Two upright walls join the base and top plate of a small laboratory rack, so 100,000 are needed a year. Heights are from the bench.

- Each plate end has a flat shoulder 44 mm wide and a tongue 7 mm long, centred at 5.9 mm on the base and 85.5 mm on the top plate. The tongue is about 32 mm wide, and 4.20 mm thick at the shoulder, 4.08 mm at its tip.
- Beside each tongue are two springy prongs, 36.6 mm over their outer sides and at most 3.7 mm high. Their barbs measure 38 mm across the points, with back faces 5.7 mm from the shoulder.
- The wall must fit without vertical play, push on by hand and resist a 15 N pull at each plate.
- It carries 3.5 N when the rack is lifted.
- It must clear the bench and end level with the rack's top at 91 mm. The base's front strip starts 22.3 mm forward of the tongues' centre.
- Steam at 121 °C, bleach and ethanol.
- The moulder has no side-moving cores.

Both tongues sit 5.5 mm from the ends of a 90.6 mm wall, so one shape fits either way up and at either end of the rack. One mould then makes all of them. The wall clears the bench by 0.4 mm.

PP stands the steam and cleaning agents, and injection moulding suits the quantity. Each socket is 7 mm deep, matching the tongue, with a slot 4.0 mm high at the outer face and 4.12 mm at the inner. That leaves the tongue 0.08 mm tight along its length. A 0.4 mm chamfer leads it in.

At the slot's narrow ends, steps 0.7 mm wide and 1.4 mm deep catch the barbs with 0.1 mm to spare. The slots run right through, so the steps are formed from the outside and the slot from the inside, without side cores.

Between the sockets the wall thins to a 2.8 mm panel, with a 3.5 mm wide flange along each edge to stiffen it.

The model, in FreeCAD:

```python
"""End wall. Lies on its outer face, its height along x; it fits either way up.

x = 0 is the middle of its height, 45.7 mm above the bench.
"""

import math

import FreeCAD as App
import Part
from FreeCAD import Vector

HEIGHT = 91
WIDTH = 44  # of top plate and end walls
FRAME_WALL = 2.8  # of top plate and end walls
FLANGE_T = 3.5  # their rims and flanges
DRAFT = 0.5
CORE_DRAFT = 1
EDGE_R = 0.8
ROOT_R = 0.5  # inside corners
SLOPE = math.tan(math.radians(DRAFT))
FOOT_GAP = 0.4  # the rack stands on the base's rim alone
END_H = HEIGHT - FOOT_GAP
FLANGE_H = 4.5
FACE_R = 0.6  # round the outer face
SOCKET_H = 11
SOCKET_DEPTH = 7
SOCKET_PITCH = END_H - SOCKET_H
CHANNEL_L = END_H - 2 * SOCKET_H
SLOT_W = 37  # at the outer face, where tongue and prongs fill it flush
SLOT_H = 4
SLOT_FLARE = 2 * SOCKET_DEPTH * SLOPE
SLOT_CHAMFER = 0.4  # leads the tongue in
CATCH_W = 0.7  # step that a barb springs behind
CATCH_DEPTH = 1.4


def rounded_rectangle(length, width, radius, z):
    """A centred wire at height z."""
    x = length / 2 - radius
    y = width / 2 - radius
    arcs = []
    for i, (cx, cy) in enumerate(((x, y), (-x, y), (-x, -y), (x, -y))):
        arcs.append(Part.makeCircle(radius, Vector(cx, cy, z), Vector(0, 0, 1),
                                    90 * i, 90 * (i + 1)))
    edges = []
    for i, arc in enumerate(arcs):
        following = arcs[(i + 1) % 4]
        edges.append(arc)
        edges.append(Part.makeLine(arc.Vertexes[-1].Point, following.Vertexes[0].Point))
    return Part.Wire(edges)


def rounded_block(length, width, bottom, draft):
    """A block with rounded corners that narrows from the inner side down to bottom."""
    inset = (SOCKET_DEPTH - bottom) * math.tan(math.radians(draft))
    lower = rounded_rectangle(length - 2 * inset, width - 2 * inset, EDGE_R - inset, bottom)
    upper = rounded_rectangle(length, width, EDGE_R, SOCKET_DEPTH)
    return Part.makeLoft([lower, upper], True, True)


def sharp_block(length, width, height, flare):
    """A centred block on z = 0, wider by flare at its top."""
    x, y = length / 2, width / 2
    x2, y2 = x + flare / 2, y + flare / 2
    block = Part.makeWedge(-x, 0, -y, -y2, -x2, x, height, y, y2, x2)
    block.rotate(Vector(0, 0, 0), Vector(1, 0, 0), 90)
    return block


wall = rounded_block(END_H, WIDTH, 0, DRAFT)
wall = wall.makeFillet(FACE_R, [e for e in wall.Edges if e.BoundBox.ZMax < 0.01])

# Slots, which widen to the inner side
slot = sharp_block(SLOT_H, SLOT_W, SOCKET_DEPTH, SLOT_FLARE)
for x in (-SOCKET_PITCH / 2, SOCKET_PITCH / 2):
    wall = wall.cut(slot.translated(Vector(x, 0, 0)))
slot_edges = [
    e for e in wall.Edges
    if e.BoundBox.ZMin > SOCKET_DEPTH - 0.01
    and abs(e.CenterOfMass.x) < END_H / 2 - 1
    and abs(e.CenterOfMass.y) < WIDTH / 2 - 1
]
wall = wall.makeChamfer(SLOT_CHAMFER, slot_edges)

# Catch steps, open to the outer face
catch = sharp_block(SLOT_H, SLOT_W + 2 * CATCH_W, CATCH_DEPTH,
                    -2 * CATCH_DEPTH * math.tan(math.radians(CORE_DRAFT)))
for x in (-SOCKET_PITCH / 2, SOCKET_PITCH / 2):
    wall = wall.cut(catch.translated(Vector(x, 0, 0)))

# Between the sockets: lowered to the flanges, and hollowed to a channel
for width, floor in ((2 * WIDTH, FLANGE_H), (WIDTH - 2 * FLANGE_T, FRAME_WALL)):
    wall = wall.cut(rounded_block(CHANNEL_L, width, floor, CORE_DRAFT))
wall = wall.removeSplitter()
root_edges = [
    e for e in wall.Edges
    if abs(e.BoundBox.ZMin - FRAME_WALL) < 0.01 and abs(e.BoundBox.ZMax - FRAME_WALL) < 0.01
]
wall = wall.makeFillet(ROOT_R, root_edges)

result = wall
Part.show(result)
```
